- Joins the steering head of a wheelchair drive to the crossbar that holds the chair.
- Datum: the head's lower end on the steering axis; x right, y rearward, z up.
- Steerer: 30 mm, in two flanged bushes (34 outside, 16 long, flanges 42 × 2); 57.7 mm from yoke to cap, 0.2 play.
- Yoke: top at z = -2, front edge 23 to 30 ahead. The head turns 10° each way onto two 14 mm rubber stops.
- Crossbar: centre at y = -71, z = -14, tipped 11°, rear edge up. Its two 25.4 mm tubes rise 6.5° outward and end 12.7 behind that centre; M6 screws at x = ±20.
- Lock: 12 mm pin at (30, -17.5), rising to z = 39.5; its 14 mm shaft enters from the right at y = -19.5, z = 32, with an M4 detent.
- Load: 160 N m fore and aft; 2.1 kN sideways on the pin.
- Outdoors.
- 600 a year.

The faces and bores point in several directions, and the crossbar's seat is tipped. That makes a die with many slides or a long milling job, so the bracket is investment cast in A356, which can be welded to the crossbar and then hardened.

The head tube is 46 mm outside and 53.5 mm long, which fills the space between the bush flanges. The fore-and-aft moment passes through the neck just ahead of the yoke. That is solid, 46 mm wide and about 28 mm deep: 160 N m / 6.0 cm³ = 27 MPa nominal. A 5 mm radius in its throat eases the peak there. Two 7 mm gussets, joined by a web, carry the moment on into the head tube. The weakest section runs from the throat square to their sloping edges. The gussets are 26 mm deep there, with about 14 mm of solid between them at the throat: 160 N m / 2.2 cm³ = 73 MPa at the edges. A356-T6 yields at about 165 MPa, 2.3 times as much.

An 18 mm barrel guides the lock pin over its whole length, 3 mm thick round the bore. A 22 mm boss takes the shaft. The seat for the crossbar follows its shallow vee. The head and lock bores are finished after welding, since the heat moves them.

The part in build123d (millimetres):

```python
"""Bracket."""

import math
from functools import cache
from build123d import *

HEAD_R = 23
HEAD_L = 53.5
HEAD_BUSH = (34, 16, 42, 2)  # outside, length, flange, flange's thickness
GUSSET_T, WEB_FRONT, BRACKET_BACK, BUMPER_AT = 7, -29.5, -36, (31, -12)
NECK_BACK, NECK_R = -30.8, 5  # the neck is solid between the gussets, and is rounded over the yoke's edge
LOCK_AT = (-19.5, 32)
BOSS_D = 22
BOSS_L = 23.5
PIN_AT = (30, -17.5)
PIN_BODY = 12
PIN_FLAT = 4.3
PIN_BARREL = (18, 43)
LOCK_D = 14
LOCK_DISC = 5
LOCK_THROW = 3
CRANK_D = 4
BOSS_FLANGE = 2
BOSS_END, DISC_AT, SLOT_AT = HEAD_R + BOSS_L - BOSS_FLANGE, PIN_AT[0] + PIN_FLAT + 0.1, LOCK_AT[1] - LOCK_THROW
PIN_TOP = SLOT_AT + CRANK_D / 2 + 2.5
PIN_BORE_L = PIN_TOP + 2 * LOCK_THROW + 0.3
BAR_AT, BAR_TIP = (0, -71, -14), 11  # the crossbar's middle, from the foot of the head tube
BAR_HALF = 48
BAR_SCREW_X = 20
ARM_RISE = 6.5
BAR_WALL = 3
BAR_PLAY = 0.3  # over and under the sleeves: more than the extrusion strays
SLEEVE = 25.4
PITCH = {2: 0.4, 3: 0.5, 4: 0.7, 5: 0.8, 6: 1}
SIDES = (1, -1)  # right, left
LOCK_ON_HEAD = Location((0, *LOCK_AT), (0, 90, 0))
BAR_ON_HEAD = Location(BAR_AT, (BAR_TIP, 0, 0))
FLIP = Rot(0, 180, 0)
BASE = (Align.CENTER, Align.CENTER, Align.MIN)


def outline(points, plane=Plane.XY):
    """A polygon; a third number rounds that corner, or chamfers it if it is negative."""
    with BuildSketch(plane) as sketch:
        Polygon(*[p[:2] for p in points], align=None)
        for x, y, size in (p for p in points if len(p) == 3):
            corner = sketch.vertices().sort_by_distance((x, y, 0))[0]
            fillet(corner, size) if size > 0 else chamfer(corner, -size)
    return sketch.sketch


def both(half):
    """A symmetric outline from its right half."""
    return half + [(-p[0], *p[1:]) for p in reversed(half) if p[0]]


def section(points):
    """Half a section, radius and height, to revolve about z."""
    return outline(points, Plane.XZ)


def tan(degrees):
    return math.tan(math.radians(degrees))


class Bored(BasePartObject):
    """A hole from the current place downward, given as radii and depths."""

    def __init__(self, steps):
        points = [(0, 0), *((r, -depth) for r, depth in steps)]
        super().__init__(Solid.revolve(section(points).face(), 360, Axis.Z), mode=Mode.SUBTRACT)


class Drilled(Bored):
    def __init__(self, d, depth):
        super().__init__([(d / 2, 0), (d / 2, depth), (0, depth + 0.3 * d)])


class Tapped(Bored):
    """Drilled some pitches past the thread."""

    def __init__(self, d, depth, spare=3):
        core, deep = d - PITCH[d], depth + spare * PITCH[d]
        super().__init__([(d / 2, 0), (d / 2, depth), (core / 2, depth), (core / 2, deep), (0, deep + 0.3 * core)])


class Counterbored(Bored):
    def __init__(self, d, depth, head, sunk):
        super().__init__([(head / 2, 0), (head / 2, sunk), (d / 2, sunk), (d / 2, depth), (0, depth)])


def bar_outline(wall, y, top=None):
    """The crossbar's shallow vee, round the sleeves."""
    half = SLEEVE / 2 / math.cos(math.radians(ARM_RISE)) + BAR_PLAY + wall
    low, high = -BAR_SCREW_X * tan(ARM_RISE), (BAR_HALF - BAR_SCREW_X) * tan(ARM_RISE)
    over = half if top is None else top - half
    return outline(both([(0, low - half, 60), (BAR_HALF, high - half), (BAR_HALF, high + over), (0, low + over, 60)]), Plane.XZ.offset(-y))


@cache
def bracket_casting(stock=0):
    """The casting, with stock on the head tube's ends."""
    back, rearward = SLEEVE / 2, (BAR_ON_HEAD * Pos(0, 1, 0)).position - BAR_ON_HEAD.position
    throat = [(NECK_BACK, -20), (NECK_BACK, 0, NECK_R), (0, 0)]
    with BuildPart() as neck:
        extrude(BAR_ON_HEAD * bar_outline(BAR_WALL, back), 35, dir=rearward)
        Box(2 * HEAD_R, 200, 100, mode=Mode.INTERSECT)
    with BuildPart() as shelf:
        extrude(BAR_ON_HEAD * bar_outline(BAR_WALL, back, 4), 35, dir=rearward)
        with Locations((0, BRACKET_BACK - 2, -40)):
            Box(2 * BAR_HALF, 4, 40, align=BASE)  # carries the bumpers
        with Locations(*[BAR_ON_HEAD * Pos(s * BAR_SCREW_X, back + 15, -7) for s in SIDES]):
            Box(12, 28, 28)  # round the crossbar's screws
        extrude(BAR_ON_HEAD * bar_outline(BAR_WALL, back, 60), 35, dir=rearward, mode=Mode.INTERSECT)
        add(neck.part)
        extrude(outline(both([(BAR_HALF, -70), (BAR_HALF, -47), (BUMPER_AT[0] + 8, BRACKET_BACK), (HEAD_R, BRACKET_BACK), (HEAD_R, NECK_BACK)])), 45, both=True, mode=Mode.INTERSECT)
    with BuildPart() as casting:
        with Locations((0, 0, -stock)):
            Cylinder(HEAD_R, HEAD_L + 2 * stock, align=BASE)
        for s in SIDES:
            extrude(outline([(0, HEAD_L), (-20, HEAD_L, 3), (-58, 4.5), (-52.5, -20), *throat], Plane.YZ.offset(s * (HEAD_R - GUSSET_T / 2))), GUSSET_T / 2, both=True)
        extrude(outline([(0, 46), (-22, 46), (WEB_FRONT, 37, 6), (WEB_FRONT, 9, 6), (-42, 4), (-42, -20), *throat], Plane.YZ), HEAD_R - 1, both=True)  # the web between the gussets
        with Locations(LOCK_ON_HEAD * Pos(0, 0, HEAD_R - 1)):
            Cylinder(BOSS_D / 2, BOSS_END - HEAD_R + 1, align=BASE)
        with BuildSketch():
            SlotCenterPoint((HEAD_R, PIN_AT[1]), PIN_AT, PIN_BARREL[0])  # guides the lock's pin
        extrude(amount=PIN_BARREL[1])
        extrude(BAR_ON_HEAD * bar_outline(BAR_WALL, back), 5.5, dir=rearward)
        add(shelf.part)
        Cylinder(HEAD_BUSH[0] / 2 - stock, 3 * HEAD_L, mode=Mode.SUBTRACT)
    return casting.part


BAR_FRONT = -SLEEVE / 2 - BAR_WALL
BAR_SCREWS = [Location((s * BAR_SCREW_X, BAR_FRONT, 0), (90, 0, 0)) for s in SIDES]
BAR_THREADS = [BAR_ON_HEAD * screw * Pos(0, 0, BAR_FRONT - SLEEVE / 2) for screw in BAR_SCREWS]
LOCK_BORE_L, DETENT = BOSS_END - DISC_AT + 1.4, Location((0, 0, DISC_AT + LOCK_DISC / 2), (-90, 0, 0))  # the ball plunger's z points out to the rear

with BuildPart() as bracket:
    add(bracket_casting())
    with Locations(Pos(*PIN_AT) * FLIP):
        Counterbored(PIN_BODY - 0.2, PIN_BORE_L + 0.6, PIN_BODY, PIN_BORE_L)  # reamed, with room under the reamer
    with Locations(LOCK_ON_HEAD * Pos(0, 0, BOSS_END)):
        Drilled(LOCK_D, LOCK_BORE_L)
    with Locations(LOCK_ON_HEAD * DETENT * Pos(0, 0, BOSS_D / 2)):
        Tapped(4, 5, 0.1)
    with Locations(*BAR_THREADS):
        Tapped(6, 13.5)

result = bracket.part
```
